In a small rotary actuator, air pushes this part to and fro and it turns a pinion. Datum: its middle, on the cylinder's centre line, z along the stroke, y toward the pinion.
- Cylinder: 24 mm bore, anodised aluminium, which steel must not touch.
- Pinion: 22 teeth, module 0.6, 20 degrees, axis at y 6.6, tip radius 7.2.
- Travel 10.4 mm each way, 10.9 if a stop is missing.
- Cap faces at z ±33.1.
- Absorber rods, 3 mm thick, on the centre line. They bottom at z ±37 and must keep 0.8 mm in reserve at normal travel.
- Two acetal guide shoes, 15 long and 16 wide, centred at z ±9.5, with their flats at y −8.
- An O-ring 20.6 × 1.8 at each end.
- Air force 317 N at 7 bar; 5 million cycles.
- It must be possible to gauge it square at assembly.
- 600 a year.

One piece does two jobs here: a piston head at each end and a rack between. I turn it from 42CrMo4 bar, mill the middle down, cut the teeth, then harden and grind it, because the teeth must last 5 million cycles.

The outside is 23.7 mm, so the steel stands 0.15 mm off the bore and the shoes carry it. The heads start 18.5 mm from the middle. Even at 10.9 mm of travel that leaves 7.6, and the pinion's tips at 7.2 stay clear. Each head is 3.7 mm thick, with a groove 20.8 in diameter that squeezes the O-ring by 11%.

Seventeen tooth gaps cover 15 mm each way, beyond the 10.4 of travel. The pitch line lies on the centre line, so the air's push doesn't tip the rack. The strikers are 8 mm thick and end at 25.8, which leaves the rods their 0.8 mm. A flat on each, parallel to the teeth, takes the gauge. The shoe slots are 15.1 long, for 0.1 of play.

The part in CadQuery (millimetres):

```python
"""Piston rack."""

import math
import cadquery as cq

EDGE = 0.3
SIDES = (1, -1)  # right, left
MODULE, TEETH = 0.6, 22
PRESSURE_ANGLE, BACKLASH = 20, 0.04  # backlash on each of the two
PITCH_R = MODULE * TEETH / 2
SWING = 180
TRAVEL = PITCH_R * math.radians(SWING / 2)  # of the rack, each way
BORE = 24
SHOCK_END = 93
SHOCK_LENGTH = 56
ROD_RESERVE = 0.8
SHOCK_X = SHOCK_END - SHOCK_LENGTH
RACK_D = BORE - 0.3  # the steel stands clear of the bore: it rides on its shoes and seals
HEAD_IN, HEAD_OUT = 18.5, 22.2  # when one head lies on a cap's spigot, the other is 0.4 clear of the pinion
SEAL_X, SEAL_W, SEAL_D = (HEAD_IN + HEAD_OUT) / 2, 2.1, 20.8  # pneumatic groove for an O-ring 20.6 x 1.8
STRIKER_D, STRIKER_EDGE, STRIKER_X = 8, 0.5, round(SHOCK_X - ROD_RESERVE - TRAVEL, 1)
STRIKER_FLAT = 3  # parallel to the teeth, for the timing gauge
RACK_GAPS = 17
SHOE_X = 9.5
SHOE_LENGTH = 15
SHOE_SEAT = 8
SHOE_PLAY = 0.1


def turned(*outline):
    """A solid of revolution about z, from (radius, z) corners."""
    return cq.Workplane("XZ").polyline(outline).close().revolve(360, (0, 0, 0), (0, 1, 0))


def rack_outline(stock=0.0):
    """(radius, z) of one half of the turned rack, from the striker to the head, with grinding stock."""
    return [(STRIKER_D / 2 - STRIKER_EDGE, STRIKER_X), (STRIKER_D / 2, STRIKER_X - STRIKER_EDGE),
            (STRIKER_D / 2, HEAD_OUT + STRIKER_EDGE), (STRIKER_D / 2 + STRIKER_EDGE, HEAD_OUT),
            (RACK_D / 2 - EDGE, HEAD_OUT), (RACK_D / 2 + stock, HEAD_OUT - EDGE - stock)]


# Along z, teeth toward +y: two piston heads with strikers, and the rack between them
half = [(0, STRIKER_X), *rack_outline(), (RACK_D / 2, SEAL_X + SEAL_W / 2), (SEAL_D / 2, SEAL_X + SEAL_W / 2),
        (SEAL_D / 2, SEAL_X - SEAL_W / 2), (RACK_D / 2, SEAL_X - SEAL_W / 2)]
slope, gap = math.tan(math.radians(PRESSURE_ANGLE)), math.pi * MODULE / 4 + BACKLASH / 2
gap_outline = [(s * (gap + h * slope), h) for s, h in ((-1, -1.25 * MODULE), (1, -1.25 * MODULE),
                                                     (1, 1.1 * MODULE), (-1, 1.1 * MODULE))]
gaps = cq.Sketch().rarray(math.pi * MODULE, 1, RACK_GAPS, 1).polygon([*gap_outline, gap_outline[0]])

rack = (
    turned(*half, *[(r, -z) for r, z in reversed(half)])
    .cut(cq.Workplane("XY").box(2 * BORE, BORE, 2 * HEAD_IN).translate((0, MODULE + BORE / 2, 0)))
    .cut(cq.Workplane("ZY").placeSketch(gaps).extrude(BORE, both=True))
)
for s in SIDES:
    shoe = cq.Workplane("XY").box(BORE, BORE, SHOE_LENGTH + SHOE_PLAY)
    flat = cq.Workplane("XY").box(STRIKER_D, STRIKER_D, STRIKER_D)
    rack = (
        rack
        .cut(shoe.translate((0, -SHOE_SEAT - BORE / 2, s * SHOE_X)))
        .cut(flat.translate((0, STRIKER_FLAT + STRIKER_D / 2, s * (HEAD_OUT + STRIKER_EDGE + STRIKER_D / 2))))
    )

result = rack
```
